Two arms, left and right, carry the push handle of a cart robot on its rear top rail, 200 a year. The rail is 20 mm wide and 40 high, with slots for M5 nuts 10 mm below the top of its rear face and along the middle of its underside; from the middle of the rail's top, the handle's axis lies 125 mm back and 55 mm up, and the handle is a 25 mm bar with an M6 thread in each end, fitted between the arms. People lean on it with 500 N down and push with 300 N forward, and at the bar's end a single arm may take it all.

The load hangs 115 mm behind the rail, so one arm may bring 57.5 N m to it. The arm therefore wraps the rail on three sides, with a mouth of 40.3 mm over 40. A 0.3 mm shim fills the gap under its upper lip, which thus rests on the rail and takes the 500 N. The arm's face ends at the lower relief, 25.5 mm below the upper M5 screw, which then sees about 2.3 kN; a second one holds the jaw from below.

That is too much for a 10 mm nut in the rail's slot: round it the slot's lips, 1.8 mm thick, would see some 240 MPa, and their 6063-T6 yields at about 170. The upper screw therefore pulls on a nut 20 mm long, which halves that to some 120 MPa. The upper lip has a third M5 screw, a cap screw 10 mm long, down into the slot along the middle of the rail's top, in a 9 mm bore that leaves 5 mm under the head. It clamps the lip on its shim. Its hole has 0.25 mm of play all round, so it isn't counted on to share the pull; but should the upper screw work loose, it keeps the lip from being pulled back, 35 mm above the relief, with some 1.6 kN across its shank. The frame's designer is asked for the 20 mm nut and for the lip's 10 mm one, which go into the rail's slots before the posts close them.

Behind the rail the arm is hardly stressed: about 50 mm deep midway, it sees some 6 MPa. The 15 mm thickness comes from the upper screw's head, which sits in a 9 mm bore with 3 mm of wall on each side.

The M6 hole is countersunk on both faces, so one part fits left and right. It is milled from 6061 plate, with reliefs in the mouth's corners for the cutter, and anodised. The reliefs' centres lie 2.2 mm from the mouth's walls, so that their 3.2 mm radius takes in the corners, 3.1 mm away; at 2.4 mm they would stop 0.2 mm short and leave sharp nooks that no cutter reaches.

CAD program (build123d, mm):

```python
"""Handle arm."""

from build123d import *

RAIL = 20
CLEAR = {2.5: 2.9, 3: 3.4, 4: 4.5, 5: 5.5, 6: 6.6, 8: 9}
SUNK = 2.24  # ISO 10642 head, in diameters
ARM_T = 15
ARM_JAW = 5
ARM_GRIP = 15
ARM_BORE = 9
ARM_PLAY, ARM_RELIEF = 0.3, 3.2
ARM_BACK = [(-14, ARM_PLAY), (37, 46), (112, 68.5)]  # an arc, from the rear rail's top middle
ARM_TIP, ARM_TIP_R = [(145, 68.5), (145, 45.5)], 6
ARM_BELLY = [(82, 16), (30, -35)]
ARM_HEEL, ARM_TOE = 30, -20
BAR_AT = (125, 55)
SIDES = (-1, 1)
UP = (Align.CENTER, Align.CENTER, Align.MIN)


def frame(origin, z=(0, 0, 1), x=None):
    return Location(Plane(origin=origin, z_dir=z, x_dir=x))


def near(shapes, *points):
    return [shapes.sort_by_distance(p)[0] for p in points]


def arm_plan():
    jaw, grip, dog = -2 * RAIL, RAIL / 2, ARM_RELIEF - 1
    with BuildSketch() as plan:
        with BuildLine():
            ThreePointArc(*ARM_BACK)
            Polyline(ARM_BACK[-1], *ARM_TIP)
            ThreePointArc(ARM_TIP[-1], *ARM_BELLY)
            Polyline(ARM_BELLY[-1], (ARM_HEEL, jaw - ARM_JAW), (ARM_TOE, jaw - ARM_JAW), (ARM_TOE, jaw), (grip, jaw), (grip, ARM_PLAY), ARM_BACK[0])
        make_face()
        fillet(near(plan.vertices(), *ARM_TIP, ARM_BELLY[-1]), ARM_TIP_R)
        fillet(near(plan.vertices(), ARM_BACK[0], (ARM_HEEL, jaw - ARM_JAW)), 1.5)
        with Locations((grip - dog, ARM_PLAY - dog), (grip - dog, jaw + dog)):
            Circle(ARM_RELIEF, mode=Mode.SUBTRACT)  # corner reliefs for the cutter
    return plan.sketch


with BuildPart() as arm:
    extrude(arm_plan(), amount=ARM_T / 2, both=True)
    with Locations(*[frame((*BAR_AT, s * ARM_T / 2), (0, 0, s)) for s in SIDES]):
        CounterSinkHole(CLEAR[6] / 2, SUNK * 6 / 2, ARM_T / 2, 90)
    with Locations(frame((RAIL / 2, -RAIL / 2, 0), (1, 0, 0))):  # the upper screw, into a slot nut 20 long
        Cylinder(CLEAR[5] / 2, ARM_GRIP, align=UP, mode=Mode.SUBTRACT)
        with Locations((0, 0, ARM_GRIP)):
            Cylinder(ARM_BORE / 2, 3 * RAIL, align=UP, mode=Mode.SUBTRACT)
    with Locations(frame((0, -2 * RAIL, 0), (0, -1, 0))):
        Cylinder(CLEAR[5] / 2, 2 * ARM_JAW, align=UP, mode=Mode.SUBTRACT)
    with Locations(frame((0, ARM_PLAY, 0), (0, 1, 0))):  # the upper lip's screw, as thick under its head as the jaw
        Cylinder(CLEAR[5] / 2, ARM_JAW, align=UP, mode=Mode.SUBTRACT)
        with Locations((0, 0, ARM_JAW)):
            Cylinder(ARM_BORE / 2, 3 * RAIL, align=UP, mode=Mode.SUBTRACT)

result = arm.part
```
